A round cloth bellows covers a lift. At each end it has a soft flange, 440 mm across and 2 mm thick, which must be held down evenly against a flat steel plate so that dust stays out. Next to the flange the bellows narrows to a neck of 388 mm; its folds swell to 410 mm and lie close by when the lift is down.

Flange and plate share six 4.5 mm holes on a 426 mm circle, at 30, 90, 150 degrees and so on. M4 screws come through the plate from its far side and stand 4 to 5 mm out of the flange. There is no reaching the folds' side with a spanner. The bellows arrives sewn and closed, and pulls only lightly. Enough for both ends of twelve vehicles a year.

A ring that bears close to the neck has to be smaller inside than the 410 mm folds, so it could never be slipped over a finished bellows. I split it: two halves go in from the sides and meet with a 2 mm gap. Four identical halves serve both ends, 48 a year.

Each is laser-cut from 4 mm S235 and blackened, 440 mm outside and 392 mm inside. That clears the neck by 2 mm all round and presses on a band 24 mm wide.

The screws arrive from behind the plate, so the ring itself is the nut: three M4 threads per half, 60 degrees apart. On the 426 mm circle the screw ends stand outside the folds, 6 mm clear of the cloth. The cut edges are broken so that they don't chafe it.

The part in OpenSCAD (millimetres):

```openscad
// Clamp ring.

$fn = 360;

clamp_ring = [440, 392, 4];  // outer diameter, inner diameter, thickness
clamp_screws = 426;          // pitch circle diameter
screw_hole = 4;
split_y = 1;
eps = 1;

module clamp_holes() {
    for (a = [30, 90, 150])
        rotate(a)
            translate([clamp_screws / 2, 0])
                circle(d = screw_hole);
}

linear_extrude(clamp_ring[2])
    difference() {
        circle(d = clamp_ring[0]);
        circle(d = clamp_ring[1]);

        // only the half beyond split_y remains
        translate([-clamp_ring[0] / 2 - eps, split_y - clamp_ring[0]])
            square([clamp_ring[0] + 2 * eps, clamp_ring[0]]);

        clamp_holes();
    }
```
